Cover for an angle sensor on the knee joint of a leg-exercise machine. The datum is the outer face of the plastic knee hub, 48 mm in diameter.

- The hub has a round recess, 43.1 mm across at the face, 42.94 mm at its floor and 7.4 mm deep. Two opposite grooves in its wall lie 5.2 to 7.2 mm below the face, are 44 mm across and span 30° each.
- The sensor is 24 mm across and stands 5 mm above the face. The 8 mm knee pin in its middle ends 8 mm above the face.
- A 4 mm cable leaves sideways, 123° round from one groove (anticlockwise, seen from outside), through a grommet for an 8 mm hole and a 3 mm wall; the grommet's rim is 11 mm across. Inside, a cable tie 7 mm across acts as the pull stop.
- Up to 40 mm is free outward.
- Service staff must get it off without damage.
- It is wiped with disinfectant. 1,000 a year.

A snap-on cap needs no screws in the little room round the sensor. It is moulded in PC-ABS; ABS moulds cleanly too, but yields too early for these catches.

A lip 2.5 mm deep centres the cap in the recess. Two catches, 1.1 mm thick, reach down into the grooves. They spring in by 0.36 mm on the way, as the recess narrows. Each is a curved slice 10 mm wide, whose outer face lies 0.75 mm from the neutral axis; over about 5.7 mm of length that strains it by 3 x 0.75 x 0.36 / 5.7² = 2.5 %. ABS yields at about that, so in ABS the catches could stay bent once the cap has been taken off. PC-ABS shrinks much the same in the mould but yields at about 4 %, so the catches spring back. Once home they stand free in the grooves, so disinfectant finds no strained plastic there to crack. Their backs are sloped, and a notch of about 6 x 1 mm beside each takes a blade, so the cap lifts off again.

The cable hole is centred 12 mm above the hub's face, which puts the cable above the sensor and the end of the knee pin. The cap is 23 mm high with a 2.5 mm roof, which leaves 3 mm over the grommet's rim. The side wall is about 3 mm at the hole, to suit the grommet.

Two slides in the mould form the catches; the cable hole is drilled.

CAD program (FreeCAD, mm):

```python
"""Sensor cover, moulded in PC-ABS: the catches would yield in ABS."""

import math
import FreeCAD as App
import Part
from FreeCAD import Vector

SIDES = (-1, 1)
Z = Vector(0, 0, 1)
WALL = 2.5
GROMMET_HOLE = 8
HUB_R = 24
HUB_HALF = 13
CAP_SEAT = 21.55
SENSOR_COVER_H = 23
CATCH_HALF = 5
CATCH_R = 21.85
CATCH_LENGTH = 7
CATCH_T, PRY_NOTCH = 1.1, (6, 1)
GROOVE_R = 22
GROOVE_TOP = HUB_HALF - 5.2


def outline(corners, x=0):
    """Face through (y, z) corners, square to the x axis."""
    points = [Vector(x, *c) for c in corners]
    return Part.Face(Part.makePolygon(points + points[:1]))


def mirrored(half):
    """Corners of one half, followed by their images across the z axis."""
    return [*half, *((-y, z) for y, z in reversed(half))]


def turned(corners):
    """Revolves (radius, z) corners about the z axis."""
    return outline(corners).revolve(Vector(0, 0, 0), Z, 360)


def knee_cap(height, r):
    """Two free catches on the x axis snap into the hub's grooves. A blade in the notch beside either lifts it over its sloped back."""
    lip, inside, edge = CAP_SEAT - 0.13, 20.2, GROOVE_TOP - HUB_HALF
    catches = turned([(lip - CATCH_T + 0.07, -CATCH_LENGTH), (lip, -CATCH_LENGTH), (CATCH_R, edge - 0.6), (CATCH_R, edge - 0.4), (lip, edge), (lip, 0), (lip - CATCH_T, 0)])
    width = outline(mirrored([(CATCH_HALF - 0.3, -CATCH_LENGTH), (CATCH_HALF, 0)]), -HUB_R)
    catches = catches.common(width.extrude(Vector(2 * HUB_R, 0, 0)))

    cap = turned([(inside, 0), (HUB_R, 0), (HUB_R - 0.05, 1.6), (r, height), (0, height), (0, height - WALL), (min(r - WALL, inside - 0.1), height - WALL)])
    rim = [e for e in cap.Edges if isinstance(e.Curve, Part.Circle) and e.CenterOfMass.z > height - 0.01]
    cap = cap.makeFillet(1.5, rim).fuse(catches).removeSplitter()

    for s in SIDES:
        notch = outline(mirrored([(PRY_NOTCH[0] / 2 + 0.1, 0), (PRY_NOTCH[0] / 2, PRY_NOTCH[1])]), s * GROOVE_R)
        cap = cap.cut(notch.extrude(Vector(s * WALL, 0, 0)))
    return cap


SENSOR_LEAD_Z = 12
SENSOR_LEAD_WAY = Vector(math.cos(math.radians(123)), math.sin(math.radians(123)), 0)

cover = knee_cap(SENSOR_COVER_H, HUB_R - 2)
lead_hole = Part.makeCylinder(GROMMET_HOLE / 2, 7, SENSOR_LEAD_WAY * HUB_R + Z * SENSOR_LEAD_Z, SENSOR_LEAD_WAY * -1)

result = cover.cut(lead_hole).removeSplitter()
Part.show(result)
```
